At the end of each stroke an air cylinder's piston lands on a metal ring in the cover, 49 mm outside with a 0.5 mm edge chamfer, and 39 mm inside. Design the soft piece between them.

It lies on the floor of a recess in the piston, 51 mm wide and 5 mm deep. A sleeve through its middle has a 27 mm neck, 3 mm long from that floor, and then a 34 mm shoulder. The piece must be held by this shoulder alone.

Piston and cover meet if the piston travels 1 mm past first contact. The force is up to 5 kN; an air cushion has taken out most of the speed before. When the stroke reverses, air comes from inside the metal ring and must reach the rest of the piston's face at once. -20 to 80 °C, some grease. 40,000 a year.

The neck is 3 mm long, so the bumper is a flat ring 3 mm thick: the sleeve's shoulder traps it without squeezing it. It measures 27.2 mm inside and 50.8 mm outside, a loose fit on the neck and in the recess.

A plain ring would seal against the metal and keep air from the piston's face. Six radial slots, 5 mm wide and 1 mm deep, cross the landing side and stay open while the bumper is seated.

Between the slots about 480 mm² carries the load, so 5 kN gives 10.4 MPa. The material is TPU, which is tough and stands grease. Whether it yields less than 1 mm at that pressure, cold and hot, has to be tested.

It is injection-moulded, parted at the plain face and gated at the rim. The slots open toward the mould's pull, so no slides are needed.

The part in CadQuery (millimetres):

```python
"""Bumper."""

import cadquery as cq

BUMPER_D, BUMPER_T, BUMPER_PLAY = 51, 3, 0.2
VENTS, VENT_W, VENT_H = 6, 5, 1  # let air past a seated bumper
CUSHION_ROOT = 27

bumper = (
    cq.Workplane("XY")
    .circle((BUMPER_D - BUMPER_PLAY) / 2)
    .circle((CUSHION_ROOT + BUMPER_PLAY) / 2)
    .extrude(BUMPER_T)
)
bumper = (
    bumper.copyWorkplane(cq.Workplane("XY", origin=(0, 0, BUMPER_T)))
    .polarArray(BUMPER_D / 2, 0, 360, VENTS)
    .rect(BUMPER_D / 2, VENT_W)
    .cutBlind(-VENT_H)
)

result = bumper
```
